- Closes the lower end of a pulling hydraulic cylinder, and joins its barrel to its swivel eye.
- Datum: the eye's pin axis, measured along the cylinder.
- The eye ends in a flat at 55 mm, about 43 by 46 mm.
- The barrel begins at 76 mm: 78 mm outside, 63 mm bore.
- The piston comes down to 82 mm.
- Pull from barrel to eye: up to 43 kN, repeated at each stroke.
- This end holds no oil. Air must pass in and out freely as the piston moves, through a bought breather with an M10 thread, on the cylinder's underside.
- 100 a year; oil mist around.

Since this end holds no pressure, the piece only has to pass 43 kN from a round barrel to a small flat. A solid S355 disc, turned from bar, does that and welds to both.

The disc is 88 mm across and fills the 21 mm between eye and barrel. It stands out 5 mm all round the barrel; its bevelled rim leaves 3 mm of that as a flat ledge for the weld. A short spigot, 0.1 mm under the bore, centres the barrel while it is welded. The spigot ends at 80 mm, so the piston stays 2 mm away. In the barrel's wall the pull gives 43,000 / 1,661 = 26 MPa.

Fillets alone are too weak for either joint, and as drawn neither is bevelled. On the 3 mm ledge a fillet's throat is 2.1 mm, and the pull puts 43,000 / (π × 78 × 2.1) = 84 MPa on it; a fillet bears about 36 MPa for two million strokes. The barrel's designer is therefore asked to bevel its lower end 6 mm at 45°. It is welded through onto the spigot, so that the weld sees no more than the wall's 26 MPa. The eye's flat, about 1,900 mm², is joined only as deep as the weld reaches from its edge. The eye is round, 120 mm across, so on two sides it leaves the disc at only 21°, too narrow a gap to weld in. Its two flat sides, 46 mm apart, must therefore carry the pull: the eye's designer is asked to bevel each 20 mm at 45° where it meets the disc, and the groove is filled. With 18 mm of each counted as sound, 2 × 18 × 43 = 1,550 mm² carry the pull at 28 MPa, under the 36 MPa that such a weld bears. Welds so deep pull the barrel's bore and the eye's out of true, so both designers are also asked to have these bores finished after welding. No base may be welded in before barrel and eye have their bevels.

The breather's M10 thread enters from the rim at 65 mm, midway between the two welds. A 6 mm hole runs inward from it and meets a 5 mm hole drilled from the spigot's face, 20 mm off the axis. Two straight drillings thus make the air's way.

The model, in build123d:

```python
"""Cylinder base."""

from collections import namedtuple
from build123d import *

FRONT = (0, 1, 0)
DOWN = (0, 0, -1)
CUT = Mode.SUBTRACT
PITCH = {3: 0.5, 4: 0.7, 5: 0.8, 6: 1, 8: 1.25, 10: 1.5, 12: 1.75, 14: 1.5, 16: 2, 18: 1.5, 20: 2.5, 24: 3, 25: 1.5, 36: 4}  # ISO 261; M14 and M18 are ISO 9974 ports, M25 is an EN 60423 entry
TAP_DRILL = {3: 2.5, 4: 3.3, 5: 4.2, 6: 5, 8: 6.8, 10: 8.5, 12: 10.2, 14: 12.5, 16: 14, 18: 16.5, 20: 17.5, 24: 21, 25: 23.5, 36: 32}
Holes = namedtuple("Holes", "at way d depth kind through", defaults=("drilled", False))


def tapped(at, way, m, depth, through=False):
    return Holes(at, way, m, depth, "tapped", through)


CYLINDER_EYE = (120, 46, 55)  # across, thick, flat
BORE = 63
BARREL_ENDS = (76, 372)
CYLINDER_BASE = [(0, CYLINDER_EYE[2]), (42, CYLINDER_EYE[2]), (44, CYLINDER_EYE[2] + 2), (44, BARREL_ENDS[0] - 2), (42, BARREL_ENDS[0]), (BORE / 2 - 0.05, BARREL_ENDS[0]),
                 (BORE / 2 - 0.05, BARREL_ENDS[0] + 3), (BORE / 2 - 1, BARREL_ENDS[0] + 4), (0, BARREL_ENDS[0] + 4)]
BREATHER = tapped([(0, -44, 65)], FRONT, 10, 10)  # on the underside, between the two welds
BREATHER_WAYS = [Holes(BREATHER.at, FRONT, 6, 28), Holes([(0, -20, BARREL_ENDS[0] + 4)], DOWN, 5, 14)]


def outline(points, plane=Plane.XY):
    """A sketch through corners (u, v) or (u, v, radius)."""
    with BuildSketch(plane) as sketch:
        with BuildLine():
            Polyline(*[p[:2] for p in points], close=True)
        make_face()
        for p in points:
            if len(p) > 2 and p[2]:
                fillet(sketch.vertices().sort_by_distance((p[0], p[1], 0))[0], p[2])
    return sketch.sketch


def turned(profile, plane=Plane.XY, mode=Mode.ADD):
    """Revolves a half section (radius, z) about the plane's normal."""
    revolve(outline(profile, Plane(plane.origin, x_dir=plane.x_dir, z_dir=-plane.y_dir)), Axis(plane.origin, plane.z_dir), mode=mode)


def pilot_hole(h):
    """Diameter and full depth of the drill that a hole begins with."""
    if h.kind == "tapped":
        return TAP_DRILL[h.d], h.depth + (0 if h.through else 3 * PITCH[h.d])
    if h.kind == "reamed":
        return h.d - 0.2, h.depth + (0 if h.through else 1)
    return h.d, h.depth


def drill(*patterns):
    """Cuts hole patterns; blind holes end in the drill's point."""
    tools = []
    for h in patterns:
        d, deep = pilot_hole(h)
        point = [(d / 2, deep), (0, deep + 0.3 * d)]
        floor = [(h.d / 2, h.depth), (0, h.depth)] if h.through else point if h.kind == "drilled" else [(h.d / 2, h.depth), (d / 2, h.depth), *point]
        with BuildPart() as tool:
            turned([(0, 0), (h.d / 2, 0), *floor])
        tools += [Plane(p, z_dir=h.way).location * tool.part for p in h.at]
    add(tools, mode=CUT)


with BuildPart() as base:
    turned(CYLINDER_BASE)
    for holes in (BREATHER, *BREATHER_WAYS):
        drill(holes)

result = base.part
```
